The nose is the housing at the tip of a robot arm in which the last gear and the tool's bearing sit in grease. Measure forward from the wrist's pitch axis.

Its back seats on the wrist body at 42 mm, on a face 78 wide and 64 high with four M3 threads on Ø63.5, on the diagonals. An O-ring of 54 mm bore lies in that face. The gear's fixed ring, Ø50 h6 and 6 mm wide, runs from 39 to 45 and also enters the wrist, so it centres the nose; six M3 screws on Ø44 hold it from behind. The gear's cup, Ø36, turns ahead of it to 63.5. The tool's crossed roller bearing, 25 × 41 × 8, starts at 66.5. A seal cap, Ø56 with a Ø41 spigot, closes the front by six M2 on Ø49.

Loads peak at 23 N m of bending and 18 N m of twist. 300 a year.

Gear ring and bearing must share one axis, so the part is turned from 6061 bar, then drilled and squared on the mill.

From the back, the bore steps from Ø50, 3 mm deep for the gear ring, to Ø37.6 round the turning cup, then to Ø41 for the bearing. The bearing seat is 9 mm deep for an 8 mm bearing, so the cap's spigot can enter and clamp it. The outside is Ø56. That leaves 7.5 mm round the bearing, enough for the cap's M2 threads.

The screws to the wrist need a flange of Ø70, but a full disc would overhang the 64 mm face by 3 mm above and below. It is trimmed to 59 mm square and keeps its metal at the corners, where the screws are. In bending, each screw takes 23 / 0.045 / 2 = 256 N.

Two shallow rings are turned into the outside.

CAD program (build123d, mm):

```python
"""Wrist nose."""

import math
from types import SimpleNamespace as Sizes
from build123d import *

LEAD_IN = 0.5
PITCH = {2: 0.4, 3: 0.5, 4: 0.7, 5: 0.8, 8: 1, 10: 1}  # M8 and M10 are fine threads
CLEAR = {2: 2.4, 3: 3.4, 4: 4.5, 5: 5.5}
POINT = 0.5 / math.tan(math.radians(70))  # a drill's point for each mm of its diameter
WRIST_FRONT = 42
NOSE, NOSE_FLANGE, NOSE_FLATS, NOSE_BOLTS, NOSE_END, NOSE_RINGS = 56, (70, 4), 59, (63.5, 4), 75.5, (54, 58)
CAP_BOLTS = (49, 6)
CUP = Sizes(outside=50, wide=6, circle=(44, 6), pitch=35.6, deep=18.5, boss=23, bore=11, bolts=(17, 6), m=4, floor=3, seat=45)  # its circular spline is the pilot between wrist body and nose
ROLLER = (25, 41, 8)
ROLLER_AT = 66.5


def top(z):
    return Plane.XY.offset(z), Vector(0, 0, 1)


def under(z):
    return Plane.XY.offset(z), Vector(0, 0, -1)


def on(side, points, lift=0):
    """Places on a side, with their Z out of the metal."""
    plane, out = side
    return [Plane(plane.from_local_coords(p) + out * lift, plane.x_dir, out).location for p in points]


def polar(radius, angle, centre=(0, 0)):
    return centre[0] + radius * math.cos(math.radians(angle)), centre[1] + radius * math.sin(math.radians(angle))


def ring(pattern, centre=(0, 0), start=None):
    d, count = pattern
    return [polar(d / 2, (180 / count if start is None else start) + 360 * k / count, centre) for k in range(count)]


def rounded(points, radius, grow=0):
    """A polygon, counter-clockwise, with its sides moved out by grow and its corners rounded (one radius, or one for each)."""
    radii = radius if isinstance(radius, (list, tuple)) else [radius] * len(points)
    points, bends = [Vector(p) for p in points], []
    for a, b, c, r in zip(points[-1:] + points, points, points[1:] + points[:1], radii):
        u, v = (b - a).normalized(), (c - b).normalized()
        turn = math.atan2(u.cross(v).Z, u.dot(v))
        out = Vector(u.Y + v.Y, -u.X - v.X).normalized()
        b, r = b + out * (grow / math.cos(turn / 2)), r + grow * math.copysign(1, turn)
        reach = r * abs(math.tan(turn / 2))
        bends.append((b - u * reach, b - out * math.copysign(r / math.cos(turn / 2) - r, turn), b + v * reach))
    with BuildSketch() as outline:
        with BuildLine():
            for bend, after in zip(bends, bends[1:] + bends[:1]):
                ThreePointArc(*bend)
                Line(bend[2], after[0])
        make_face()
    return outline.face()


def box(x0, x1, y0, y1, radius, grow=0):
    return rounded([(x0, y0), (x1, y0), (x1, y1), (x0, y1)], radius, grow)


def centred(wide, high, radius, grow=0, centre=(0, 0)):
    return box(centre[0] - wide / 2, centre[0] + wide / 2, centre[1] - high / 2, centre[1] + high / 2, radius, grow)


def combined(faces, less=(), within=None, cutter=0):
    """Outlines joined, with others taken away; cutter rounds the corners that are left for a mill."""
    with BuildSketch() as outline:
        for face in faces:
            add(face)
        for face in less:
            add(face, mode=Mode.SUBTRACT)
        if within:
            add(within, mode=Mode.INTERSECT)
    face = outline.face()
    return Face(face.outer_wire().offset_2d(-cutter).offset_2d(cutter)) if cutter else face


def turned(profile):
    """A solid about Z from its (radius, z) outline."""
    return Solid.revolve(Face(Wire.make_polygon([(r, 0, z) for r, z in profile])), 360, Axis.Z)


def profiled(side, outline, depth):
    """Takes off what lies outside an outline."""
    extrude(side[0] * combined([centred(900, 900, 10)], [outline]), amount=depth, dir=-side[1], mode=Mode.SUBTRACT)


def holes(side, points, profile):
    add([place * turned([(0, 0), *profile]) for place in on(side, points)], mode=Mode.SUBTRACT)


def drilled(side, points, d, depth):
    holes(side, points, [(d / 2, 0), (d / 2, -depth), (0, -depth - POINT * d)])


def tapped(side, points, m, grip):
    """Threads for screws that go in by grip: the tap goes two pitches further, the drill four."""
    pitch, core = PITCH[m], m - PITCH[m]
    holes(side, points, [(m / 2, 0), (m / 2, -grip - 2 * pitch), (core / 2, -grip - 2 * pitch), (core / 2, -grip - 4 * pitch), (0, -grip - 4 * pitch - POINT * core)])


NOSE_PROFILE = [(CUP.outside / 2 + 0.3, WRIST_FRONT), (NOSE_FLANGE[0] / 2, WRIST_FRONT), (NOSE_FLANGE[0] / 2, WRIST_FRONT + NOSE_FLANGE[1] - LEAD_IN),
                (NOSE_FLANGE[0] / 2 - LEAD_IN, WRIST_FRONT + NOSE_FLANGE[1]), (NOSE / 2, WRIST_FRONT + NOSE_FLANGE[1]), (NOSE / 2, NOSE_END - 0.3), (NOSE / 2 - 0.3, NOSE_END),
                (ROLLER[1] / 2 + LEAD_IN, NOSE_END), (ROLLER[1] / 2, NOSE_END - LEAD_IN), (ROLLER[1] / 2, ROLLER_AT), (CUP.pitch / 2 + 1, ROLLER_AT), (CUP.pitch / 2 + 1, CUP.seat),
                (CUP.outside / 2, CUP.seat), (CUP.outside / 2, WRIST_FRONT + 0.3)]
NOSE_RING = (1.1, 0.5)  # width and depth of the rings round the nose

with BuildPart() as nose:
    add(turned(NOSE_PROFILE))
    for z in NOSE_RINGS:
        add(turned([(NOSE / 2 - NOSE_RING[1], z), (NOSE / 2 + 1, z), (NOSE / 2 + 1, z + NOSE_RING[0]), (NOSE / 2 - NOSE_RING[1], z + NOSE_RING[0])]), mode=Mode.SUBTRACT)
    tapped(top(NOSE_END), ring(CAP_BOLTS), 2, 5)
    tapped(under(CUP.seat), ring(CUP.circle), 3, 6)
    profiled(under(WRIST_FRONT), centred(NOSE_FLATS, NOSE_FLATS, 2), NOSE_FLANGE[1] + 0.5)
    drilled(under(WRIST_FRONT), ring(NOSE_BOLTS), CLEAR[3], NOSE_FLANGE[1] + 1)

result = nose.part
```
